All the control electronics of a robot sit on one carrier, which is lifted out to reach the battery below.

- It stands on four rubber mounts with M6 threads, 444 mm across and 524 mm along. They are 20 mm high and stand on two cross braces that run from wall to wall.
- It must lift out through a deck opening of 498 × 710 mm.
- To carry: a power box 160 × 250 mm, a circuit board 90 × 170 mm, two converters 148 × 80 mm, a computer 168 × 110 mm, a radio 128 × 70 mm, a relay 116 × 60 mm and a navigation unit 78 × 46 mm. Together they weigh about 5 kg.
- Thick power cables arrive from the left, signal cables from the right.
- Jolts reach five times the weight.
- Modules are exchanged singly, from above.
- 20 a year.

The opening sets the size: 480 × 590 mm passes with 9 mm to spare on each side and holds all the modules in one layer. The power box goes on the left and the circuit board, radio and computer on the right, so each kind of cable comes in on its own side.

I fold it from 2 mm aluminium, which keeps it light enough to lift out by hand. Left flat, the sheet would sag more than 20 mm between the mounts under a fivefold jolt. A rim turned down all round makes it some ten times stiffer lengthwise, so its long edges move 2 to 3 mm. The middle gives more, which has to be tested. The rim is 14 mm deep overall and stays 8 mm above the braces, room for the rubber to give.

Modules are screwed into M4 nuts pressed in from below, so each comes off from above. The circuit board stands on pressed-in standoffs, clear of the metal.

The model, in FreeCAD:

```python
"""Tray."""

import FreeCAD as App
import Part
from FreeCAD import Vector

UP = Vector(0, 0, 1)
SEAM_GAP = 0.2
BEND_RELIEF = 1
CLEARANCE = {3: 3.4, 4: 4.5, 5: 5.5, 6: 6.6, 8: 9, 10: 11, 12: 13.5}
CLINCH = {4: (5.4, 7.9, 2), 6: (8.7, 11, 4)}  # shank, body, height
STANDOFF = {3: 4.2, 4: 7.1, 5: 7.1, 6: 8.7}  # shank of a press-in standoff
BRACE_Y = 262
TRAY_HALF = 240
TRAY_HALF_L = 295
TRAY_T = 2
TRAY_EDGE = 14
MOUNT_X = 222
EAR_L = 14
POWER_PITCH = 28
CONVERTER, SAFETY_RELAY, RADIO, COMPUTER, NAVIGATOR = (120, 80, 38), (88, 60, 40), (100, 70, 30), (140, 110, 40), (50, 46, 22)
BOX_X = -144
POWER_PART_X = -20
POWER_PART_W = 50
FUSE_Y, CONTACTOR_Y, BAR_Y = 3 * POWER_PITCH, POWER_PITCH / 2, -2.5 * POWER_PITCH
BOARD_HOLES = (78, 158)


def on(places, spots):
    return [place + spot for place in places for spot in spots]


def grid_of(across, along):
    return [Vector(i * across / 2, j * along / 2, 0) for j in ((-1, 1) if along else (0,)) for i in ((-1, 1) if across else (0,))]


def ear_spots(size):
    length, width, _ = size
    return grid_of(length + EAR_L, width - 24 if length > 100 else 0)


TRAY_SCREWS = grid_of(2 * MOUNT_X, 2 * BRACE_Y)
CONVERTER_24, CONVERTER_12, RELAY_PLACE, RADIO_PLACE, COMPUTER_PLACE, NAVIGATOR_PLACE = [
    Vector(x, y, 0) for x, y in ((-110, -195), (-110, 195), (30, -225), (170, -170), (140, 190), (10, 135))]
MODULES = [(CONVERTER_24, CONVERTER), (CONVERTER_12, CONVERTER), (RELAY_PLACE, SAFETY_RELAY), (RADIO_PLACE, RADIO),
           (COMPUTER_PLACE, COMPUTER), (NAVIGATOR_PLACE, NAVIGATOR)]  # place, size
MODULE_SCREWS = [place + spot for place, size in MODULES for spot in ear_spots(size)]
POWER_BOX = Vector(BOX_X, 0, 0)
POWER_PART_SCREW_SPOTS = grid_of(POWER_PART_W + EAR_L, 0)
QUARTER_SCREW_SPOTS = grid_of(0, POWER_PART_W + EAR_L)
WIDE_PART_SCREW_SPOTS = [Vector(i * (POWER_PART_W + EAR_L) / 2, i * POWER_PITCH / 2, 0) for i in (1, -1)]
FUSE, CONTACTOR, MINUS_BAR = [POWER_BOX + Vector(POWER_PART_X, y, 0) for y in (FUSE_Y, CONTACTOR_Y, BAR_Y)]
SMALL_FUSES, PRECHARGE = [POWER_BOX + Vector(50, y, 0) for y in (-55, 55)]
POWER_SCREWS = (on([FUSE], POWER_PART_SCREW_SPOTS) + on([SMALL_FUSES, PRECHARGE], QUARTER_SCREW_SPOTS)
                + on([CONTACTOR, MINUS_BAR], WIDE_PART_SCREW_SPOTS))
TRAY_NUTS = MODULE_SCREWS + POWER_SCREWS
BOARD = Vector(110, 0, 0)
BOARD_HOLE_SPOTS = grid_of(*BOARD_HOLES) + grid_of(BOARD_HOLES[0], 0)
STANDOFFS = on([BOARD], BOARD_HOLE_SPOTS)


def holes(places, d):
    """Cutters through the base panel."""
    return [Part.makeCylinder(d / 2, TRAY_T + 2, place - UP * (TRAY_T + 1)) for place in places]


def flange(half_along, half_out, t, r, turn):
    """A bend and its flange on the -y edge of the base panel, turned about z; r is the inside radius."""
    half_wall = half_along - SEAM_GAP
    wall = Part.makeBox(2 * half_wall, t, TRAY_EDGE - t - r, Vector(-half_wall, -half_out - t, -TRAY_EDGE))
    half_bend = half_along - r - BEND_RELIEF
    y = r - half_out
    cut_edge = Part.Face(Part.makePolygon([
        Vector(-half_bend, y, -t), Vector(half_bend, y, -t), Vector(half_bend, y, 0), Vector(-half_bend, y, 0), Vector(-half_bend, y, -t)]))
    bend = cut_edge.revolve(Vector(0, y, -t - r), Vector(1, 0, 0), 90)
    return [solid.rotated(Vector(0, 0, 0), UP, turn) for solid in (bend, wall)]


half_x, half_y = TRAY_HALF - TRAY_T, TRAY_HALF_L - TRAY_T
flat_x, flat_y = half_x - TRAY_T, half_y - TRAY_T
base = Part.makeBox(2 * flat_x, 2 * flat_y, TRAY_T, Vector(-flat_x, -flat_y, -TRAY_T))
flanges = []
for half_along, half_out, turn in ((half_x, half_y, 0), (half_x, half_y, 180), (half_y, half_x, 90), (half_y, half_x, 270)):
    flanges += flange(half_along, half_out, TRAY_T, TRAY_T, turn)
tray = base.multiFuse(flanges).removeSplitter()
tray = tray.cut(holes(TRAY_SCREWS, CLEARANCE[6]) + holes(TRAY_NUTS, CLINCH[4][0]) + holes(STANDOFFS, STANDOFF[3]))

result = tray
Part.show(result)
```
